Inside a ball server, 40 mm balls roll past a metering rotor on two parallel edges. This piece is one of those edges and also locates the rotor's motor. Positions are (forward, up) in mm from the rotor's axis.

- Its inner face lies 9 to one side of the balls' middle plane.
- Ball centres pass 27.5 from the axis, above and ahead of it, on a line falling 35 degrees forward.
- Balls arrive down a 40 degree ramp whose upper surface ends at (-17.6, 20.6).
- A wheel of radius 22, centred at (45.5, -21), then picks each ball up. Stay clear of it.
- The motor's can, 28 in diameter and centred at (0, -8), passes through this piece and must sit within 0.1 of true.
- So does the wire cover on the can's underside, 14.6 wide and reaching down to -25.
- M3 screws at (±17.5, -8) join this piece to its supports and the motor.
- Loads: 2.7 g balls; motor torque 0.009 N m.
- 2,000 a year.

The loads are tiny and the accuracy lies all in one plane, which suits laser-cut 3 mm acrylic.

A 20 mm radius ball touching an edge 9 mm off centre sits √(20² - 9²) = 17.9 above it. With ball centres 27.5 from the axis, the running edge must pass 9.6 from it.

The edge extends 20 mm each way from its nearest point to the axis. A ball meets the wheel about 12 mm past that point, so it is picked up before the rail ends. At the upper end an 8 mm beak, 7 degrees flatter, reaches back to the ramp. Its tip stands at most 1.8 mm above the ramp's surface, where the ball's underside is 2.1 above, so it slips under the ball.

A 28.1 mm opening pilots the can. It breaks out through the lower edge in a gap 15.6 wide, where the wire cover passes with 0.5 to spare on each side, and leaves an arch, 2.1 mm thick at its thinnest under the running edge. That is enough for a 2.7 g ball.

The arch ends in two jaws that reach round under the can. With this opening, an arch that ended 4.5 below the can's centre would let the can drop 0.16 before it caught. Even with the jaws, a 28.2 opening would let it drop 0.12, because the gap takes away the lowest part of the circle. At 28.1 the can has 0.05 upward and sideways, and drops √(14.05² - 7.8²) - √(14² - 7.8²) = 0.06 before it rests on the jaws. So it sits within the need wherever it lies while its screws are tightened.

The jaws reach 14 below the can's centre, which leaves 2.3 of height at their tips. The piece's front edge stays 45.5 - 22 - 21.9 = 1.6 clear of the wheel.

CAD program (OpenSCAD, mm):

```openscad
// Near rail.

$fn = 96;

BALL = 40;  // ITTF ball
SHEET = 3;  // extruded acrylic to ISO 7823-2: 2.85 to 3.15
M3_HOLE = 3.2;
INNER = 22;  // half of the ball channel
CAN_D = 28;
CAN_OFFSET = 8;
EAR_PITCH = 35;
STANDOFF = 10;
RAIL_Y = INNER - STANDOFF - SHEET;  // the rails' inner faces
TRACK_R = 27.5;  // the balls' centres pass the rotor's axis at this distance
// the beak slips under a ball as it leaves the ramp
RAIL_SLOPE = 35;
RAIL_HALF = 20;
BEAK_L = 8;
BEAK_DROOP = 7;
CAN_PLAY = 0.05;
// the can's wire cover, and play on each side of it
COVER_W = 14.6;
COVER_PLAY = 0.5;
JAW_H = 14;  // from the can's centre down to the end of the jaws that hold it from below

function polar(centre, radius, angle) = centre + radius * [cos(angle), sin(angle)];

// Rounds the outer and inner corners of a profile.
module fillet(r) {
    offset(r = r) offset(delta = -r)
        offset(r = -r) offset(delta = r)
            children();
}

// One of the two edges on which the balls run past the rotor. Origin on the rotor's axis.
module rail_outline() {
    nearest = polar([0, 0], TRACK_R - sqrt(pow(BALL / 2, 2) - pow(RAIL_Y, 2)), 90 - RAIL_SLOPE);
    start = polar(nearest, -RAIL_HALF, -RAIL_SLOPE);
    end = polar(nearest, RAIL_HALF, -RAIL_SLOPE);
    beak = polar(start, -BEAK_L, BEAK_DROOP - RAIL_SLOPE);
    bottom = -CAN_OFFSET - JAW_H;

    difference() {
        fillet(0.3)
            polygon([
                [-end[0], bottom],
                [end[0], bottom],
                end,
                start,
                beak,
                beak + [2, -4.5],
                [-end[0], beak[1] - 11]
            ]);
        for (side = [-1, 1])
            translate([side * EAR_PITCH / 2, -CAN_OFFSET])
                circle(d = M3_HOLE);
    }
}

linear_extrude(height = SHEET)
    difference() {
        rail_outline();
        translate([0, -CAN_OFFSET]) {
            circle(r = CAN_D / 2 + CAN_PLAY);  // pilot for the feed stepper's can
            // way for its wire cover, between the jaws
            translate([-COVER_W / 2 - COVER_PLAY, -JAW_H - 1])
                square([COVER_W + 2 * COVER_PLAY, JAW_H + 1]);
        }
    }
```
